This is the bottom of a three-drawer case that bridges two pedestals and forms the upper part of a vanity desk. x is from the desk's centreline, y from its front edge.

- The pedestals stand at x = ±280 to ±620. M6 bolts rise 17 mm above them at x = ±354 and ±546, y = 70 and 486, into flanged nuts with a 13.7 mm barrel for an 8 mm hole.
- Four 18 mm uprights stand on the part at x = ±277 and ±607.5. Their 8 mm dowels reach 11 mm down at y = 85, 277 and 469.
- A back board has the same dowels at x = 0 and ±352, y = 541.
- Front posts fill y = 0 to 22. End mirrors with their bed take the last 3.5 mm before x = ±620.
- Drawer boxes run 20.5 mm above the pedestals.
- A person leaning on the desk puts 250 N on each inner upright, 15.5 mm inboard of the pedestal's side board.
- The underside shows above the knees. 600 a year.

One uninterrupted board, 1,233 x 528 mm, ties both pedestals together. It starts behind the front posts and stops where the end mirrors' bed begins.

The material is 18 mm MDF with melamine on the underside, which is the face seen from the knee space, so it needs no paint. The inner uprights load it slightly inboard of the pedestal sides: 250 N x 15.5 mm is only 3.9 N·m, which is little for a board this wide.

The eight nut holes go right through at 8 mm. The nuts are driven in from above, so each flange bears on the upper face and the bolt pulls it tighter. Its 1.3 mm flange still passes under the drawers.

Fifteen dowel holes are 12 deep, one more than the dowels need, and leave 6 mm of board, so they do not break through the melamine. All holes are machined from the top face.

CAD program (CadQuery, mm):

```python
"""Case floor."""

import cadquery as cq

BOARD = 18
CLAD_GLASS = 3
BED = 0.5
CLAD = CLAD_GLASS + BED
DOWEL_D = 8
FACE_BORE = 12
INSERT_HOLE = 8
WIDTH = 1240
DEPTH = 550
PED_W = 340
LIP = 6
PED_X = (WIDTH - PED_W) / 2
PED_Y = (DEPTH + LIP) / 2
POST = 22  # depth of the front posts
DOWELS = (-192, 0, 192)  # along each joint
DECK_BOLTS = [(x, y) for x in (-208, 208) for y in (-96, 96)]  # from the middle of a pedestal's top board: along the desk's depth, then along its width
CASE_W = WIDTH - 2 * CLAD
DIVIDER_X = 277
END_X = (CASE_W - BOARD) / 2
UPRIGHT_XS = (-END_X, -DIVIDER_X, DIVIDER_X, END_X)
UPRIGHT_L = DEPTH - POST - BOARD
UPRIGHT_Y = POST + UPRIGHT_L / 2
BACK_DOWELS = (-352, 0, 352)  # along the back board
CASE_DOWELS = [(x, UPRIGHT_Y + y) for x in UPRIGHT_XS for y in DOWELS] + [(x, DEPTH - BOARD / 2) for x in BACK_DOWELS]
CASE_BOLTS = [(s * PED_X + x, PED_Y + y) for s in (-1, 1) for y, x in DECK_BOLTS]

floor = (
    cq.Workplane("XY", origin=(0, POST, -BOARD))
    .box(CASE_W, DEPTH - POST, BOARD, centered=(True, False, False))
    .faces(">Z")
    .workplane(origin=(0, 0, 0))
    .pushPoints(CASE_DOWELS)
    .hole(DOWEL_D, FACE_BORE)
    .faces(">Z")
    .workplane(origin=(0, 0, 0))
    .pushPoints(CASE_BOLTS)
    .hole(INSERT_HOLE)
)

result = floor
```
